Children carry a 200 g toy robot by a bow on the back of its head, and may pull it upward with 70 N at the middle of the bow. It stands in two round sockets in the rear shell at x = ±13.8, z = 94.6 (y rearward, z up). Each socket is 6.7 mm across at its flat bottom, y = 42, and widens outward by 1° a side. From inside the head a 2.2 x 6.5 tapping screw comes through each 1.5 mm socket floor. A child's finger must fit through, and nothing may reach behind y = 70. Build 100,000 a year, with no sharp edges.

The pull is shared by two legs, 35 N each. I put the bow's centre line at y = 60, so the lever to the socket floor is 18 mm and the moment 630 N·mm. A leg 6.8 mm thick, tapering to 6.5 at its end, sees about 23 MPa. ABS carries that, and moulds cheaply in black.

Solid bars this thick would sink and cool slowly. A 2.8 mm groove, cored from behind along the bow, leaves about 2 mm of wall at the sides and in front. The front, top and underside stay round, and a lifting finger bears on the underside. It also closes over the back, where a plain rim on the groove would be sharp, at about 67° along the bow and 42° at the groove's lower ends. The brief allows no sharp edges, so this rim is rounded to 0.5 mm radius all the way.

Legs, groove and screw holes all run along y, so the mould opens that way without slides. The legs taper by 0.6° a side toward the sockets, which is draft and also an easy fit. Each has a 1.75 mm cored hole, in which the screw bites 5 mm.

The corners bend at 5 mm radius. Between the legs 20.8 mm stays clear for a finger.

The model, in build123d:

```python
"""Handle."""

import math
from build123d import *

DRAFT = 0.6
HANDLE_X, HANDLE_Y, HANDLE_Z, HANDLE_D, HANDLE_BEND = 13.8, 60, (94.6, 105.4), 6.8, 5
HANDLE_SEAT_Y, HANDLE_GROOVE, HANDLE_RIM = 42, 2.8, 0.5
PILOT = 1.75


def tan(degrees):
    return math.tan(math.radians(degrees))


def across(y):
    """The plane at y, with x and z as its axes; it looks forward."""
    return Plane.XZ.offset(-y)


def both(*shapes):
    return [s for shape in shapes for s in (shape, shape.mirror(Plane.YZ))]


def drawn(sketch, y0, y1, draft=DRAFT):
    """A sketch in x and z, drawn from y0 to y1 and narrowing on its way."""
    way, faces = Vector(0, y1 - y0, 0), [across(y0) * face for face in sketch.faces()]
    faces = [face if face.normal_at().dot(way) > 0 else -face for face in faces]
    solids = [Solid.extrude_taper(face, way, draft) if draft else Solid.extrude(face, way) for face in faces]
    return solids[0] if len(solids) == 1 else Compound(solids)


def rod(start, end, d, draft=0):
    """Round, d across at its start, and widening by draft toward its end."""
    way = Vector(end) - Vector(start)
    plane = Plane(start, z_dir=way)
    return Solid.make_cone(d / 2, d / 2 + way.length * tan(draft), way.length, plane) if draft else Solid.make_cylinder(d / 2, way.length, plane)


def post(x, z, y0, y1, d, draft=DRAFT):
    return rod((x, y0, z), (x, y1, z), d, draft)


def pilot(x, z, y0, y1, d=PILOT):
    """The cored hole that a screw for plastics cuts into, from its mouth at y0."""
    return post(x, z, y0, y1, d, -0.5)


low, high = HANDLE_Z
knee = HANDLE_Y - HANDLE_BEND
corners = [(HANDLE_X, knee, low), (HANDLE_X, HANDLE_Y, low), (HANDLE_X, HANDLE_Y, high), (0, HANDLE_Y, high)]
with BuildPart() as half:
    with BuildLine() as path:
        a = TangentArc(corners[0], (HANDLE_X, HANDLE_Y, low + HANDLE_BEND), tangent=(0, 1, 0))
        b = Line(a @ 1, (HANDLE_X, HANDLE_Y, high - HANDLE_BEND))
        c = TangentArc(b @ 1, (HANDLE_X - HANDLE_BEND, HANDLE_Y, high), tangent=(0, 0, 1))
        Line(c @ 1, corners[3])
    with BuildSketch(Plane(corners[0], (1, 0, 0), (0, 1, 0))):
        Circle(HANDLE_D / 2)
    sweep(path=path.wire())
    add(post(HANDLE_X, low, knee, HANDLE_SEAT_Y, HANDLE_D, -DRAFT))
with BuildSketch() as groove:  # cored from behind
    with BuildLine() as line:
        FilletPolyline((HANDLE_X, low), (HANDLE_X, high), (-HANDLE_X, high), (-HANDLE_X, low), radius=HANDLE_BEND)
    SlotArc(line.wire(), HANDLE_GROOVE)
with BuildPart() as handle:
    add(both(half.solid()))
    add(drawn(groove.sketch, HANDLE_Y + HANDLE_D, HANDLE_Y - 1.4), mode=Mode.SUBTRACT)
    fillet(handle.edges().group_by(Axis.Y)[-1], HANDLE_RIM)  # the groove's rim; the round follows it down to the lower ends
    add(both(post(HANDLE_X, low, knee - 1.5, HANDLE_Y, HANDLE_GROOVE - 0.6), pilot(HANDLE_X, low, HANDLE_SEAT_Y, knee - 3)), mode=Mode.SUBTRACT)
    for at, way in ((c @ 0.7, c % 0.7), ((HANDLE_X, HANDLE_Y, (low + high) / 2), (0, 0, 1))):  # joint lines
        add(both(Solid.make_torus(HANDLE_D / 2 + 0.05, 0.25, Plane(at, z_dir=way))), mode=Mode.SUBTRACT)

result = handle.part
```
